Needed: 800 a year, two for each robot, to close the ends of the elbow joint.

Each end is a machined iron face about 177 mm across, with a 125 mm bearing bore in its middle and four M6 threads, 12 mm deep, on a 166 mm circle.

- The elbow's shaft and its locknut turn inside the bore and come to 7 mm below the face.
- The space behind is greased through a nipple, and the grease must not leave this way.
- Outside there is coolant, foundry dust and the odd knock.
- The joint's forces stay in the bearings; none reach this part.
- Fitters take it off to reach the locknut.

With no joint load to carry, the cap only has to keep grease in and dirt out. I turn it from aluminium bar, drill it and paint it. At 800 a year a simple disc doesn't repay a casting die.

The disc is 184 mm across, about 3 mm past the edge of the face, and 6 mm thick. It seats on a film of sealant, so it needs no groove. A spigot 4 mm deep enters the bearing bore with about 0.1 mm of play: it centres the cap but slides out by hand. It ends 3 mm clear of the turning shaft.

Four plain 6.6 mm holes take M6 x 16 screws, which reach 10 mm into the iron. The edges are chamfered 0.5 mm.

The part in CadQuery (millimetres):

```python
"""Elbow cap."""

import cadquery as cq

EDGE = 0.5
SNUG = 0.03
CLEARANCE = {4: 4.5, 5: 5.5, 6: 6.6, 8: 9, 10: 11, 12: 13.5, 16: 17.5, 20: 22}
BEARINGS = {"32016": (80, 125, 29)}


def housing_bore(bearing):
    """N7 for the roller and the large bearings."""
    return BEARINGS[bearing][1] - SNUG


def sliding(d):
    """A pilot that slides into a milled bore of that size (e8)."""
    return round(d - 0.07 - d / 2500, 2)


ELBOW_CAP_D, ELBOW_CAP_CIRCLE = 184, 166

pilot = (
    cq.Workplane("XY")
    .circle(sliding(housing_bore("32016")) / 2)
    .extrude(-4)
    .faces("<Z")
    .edges()
    .chamfer(EDGE)
)

result = (
    cq.Workplane("XY")
    .circle(ELBOW_CAP_D / 2)
    .extrude(6)
    .faces("<Z or >Z")
    .edges()
    .chamfer(EDGE)
    .union(pilot)
    # screw holes
    .faces(">Z")
    .workplane(origin=(0, 0, 6))
    .polarArray(ELBOW_CAP_CIRCLE / 2, 45, 360, 4)
    .hole(CLEARANCE[6], 6)
)
```
